In a drinks kiosk a small lift lowers each cup 220 mm inside a closed well, and its moving carriage outside the well has to carry the cup's platform through a slit too narrow for fingers; 100 of these carriers are needed a year. With the platform's axis and underside as datum, the platform is 70 mm across and has two M5 threads in its underside, 13 mm to each side of the axis on the line toward the carriage. The carriage offers a flat stainless face 99 mm away, 44 mm wide and centred on the axis, from 25 to 84 mm below the datum. Four M3 cap screws hold it, their 5.5 mm heads standing on this face 12.5 mm to each side of the axis, 48 and 68 mm below the datum. The well's wall is 61 to 63 mm away, and its upright slit is 8 mm wide, centred 19.5 mm to one side, and ends 270 mm below the raised platform's underside. The drive can push with 120 N at most, and drinks get spilt here.

Only something thin and upright passes an 8 mm slit, so this is a plate on edge. In 5 mm it keeps 1.5 mm clear on each side. Stainless resists the spills and can be welded to the carriage.

Where it crosses the wall the blade is about 30 mm deep. 120 N at 61 mm gives 7.3 N m, and 7,300 / 750 = 10 MPa. Toward the carriage it deepens to 45 mm for a longer weld. This runs only down the blade's outer side, flush with the carriage's edge, because a bead on the inner side would foul two screw heads 1.75 mm away. In a 3 mm bevel it is strong enough: 120 × 99 / (3 × 45² / 6) = 12 MPa in bending, and under 20 MPa in shear from the twist below.

The slit is off centre and the platform isn't. So an ear, 44 mm wide and 37 mm long, is bent over from the blade's top edge to lie under the platform, with two 5.5 mm holes on its axis. The offset twists the blade with 120 × 0.0195 = 2.3 N m, about 10 MPa in shear, which is harmless.

The outline is laser cut, the weld's 3 mm bevel ground on the outer edge of the end that meets the carriage, the ear bent, and the holes drilled last, so that bending can't shift them. The model leaves the bevel out.

The model, in build123d:

```python
"""Lift blade. Reaches through a slit in the well that no finger enters.

The platform's axis is at x = 125, z = 22 and its underside at y = 0; the carriage's face is at x = 26.
"""

from build123d import *

STRAIGHT = 785  # half the length of the kiosk's straight middle
COUNTER_Z = 850
TUBE = 40
RIB_T = 18
RIB_OFFSET = (TUBE + RIB_T) / 2
SEAM_BEAM = STRAIGHT + RIB_OFFSET
LIFT_AT = (600, -669)
PLATFORM_T = 30
LIFT_T = 5
LIFT_GUIDE_H = 16
CARRIER_W = 44
CARRIER_TOP = 795
PLATFORM_SCREWS = 26
LIFT_EAR = (44, 37)  # width, length
CLEAR = {3: 3.4, 4: 4.5, 5: 5.5, 6: 6.6, 8: 9}
DOWN = (Align.CENTER, Align.CENTER, Align.MAX)


def facing(point, normal):
    return Plane(point, z_dir=normal).location


def drill(places, d, depth):
    with Locations(*places):
        Cylinder(d / 2, depth, align=DOWN, mode=Mode.SUBTRACT)


def outline(corners, plane=Plane.XY):
    """A polygon; a third number rounds that corner."""
    turn = sum(a[0] * b[1] - a[1] * b[0] for a, b in zip(corners, [*corners[1:], corners[0]]))
    with BuildSketch(plane) as sketch:
        Polygon(*[c[:2] for c in corners][::1 if turn > 0 else -1], align=None)
        for c in corners:
            if len(c) > 2 and c[2]:
                fillet(sketch.vertices().sort_by_distance((*c[:2], 0))[0], c[2])
    return sketch.sketch


def bend_radius(t):
    return t if t < 3 else 1.25 * t


def bent_section(path, t):
    """Sheet of thickness t on the left of a path (y, z)."""
    points, r = [Vector(*p) for p in path], bend_radius(t)
    ways = [(b - a).normalized() for a, b in zip(points, points[1:])]
    right, left = [], []
    for p, a, b in zip(points, [ways[0], *ways], [*ways, ways[-1]]):
        turn = a.cross(b).Z
        q = p + Vector(-a.Y - b.Y, a.X + b.X) * (t / (1 + a.dot(b)))
        radii = (0, 0) if abs(turn) < 1e-6 else (r + t, r) if turn > 0 else (r, r + t)
        right.append((p.X, p.Y, radii[0]))
        left.append((q.X, q.Y, radii[1]))
    return outline(right + left[::-1], Plane.YZ)


def eared(flat, t, middles, top, ear):
    """A flat piece on z = 0, with ears bent up beyond its edge; their outer face is at y = top."""
    width, length = ear
    extrude(flat, t)
    for x in middles:
        extrude(Pos(x, 0, 0) * bent_section([(top - 4 * t, 0), (top, 0), (top, length)], t), width / 2, both=True)


LIFT_REACH = SEAM_BEAM - TUBE / 2 + LIFT_AT[1]


def lift_blade_flat():
    """x runs from the carriage toward the platform, y up from the platform's underside."""
    root, tip, top = 2 * LIFT_T + LIFT_GUIDE_H, LIFT_REACH + LIFT_EAR[0] / 2, -3 * LIFT_T
    return outline([(root, -70), (60, -45, 20), (tip, -45, 5), (tip, top), (40, top, 10), (root, CARRIER_TOP + PLATFORM_T - COUNTER_Z)])


with BuildPart() as blade:
    eared(lift_blade_flat(), LIFT_T, [LIFT_REACH], 0, LIFT_EAR)
    drill([facing((LIFT_REACH + s * PLATFORM_SCREWS / 2, 0, CARRIER_W / 2), (0, 1, 0)) for s in (-1, 1)], CLEAR[5], LIFT_T)

result = blade.part
```
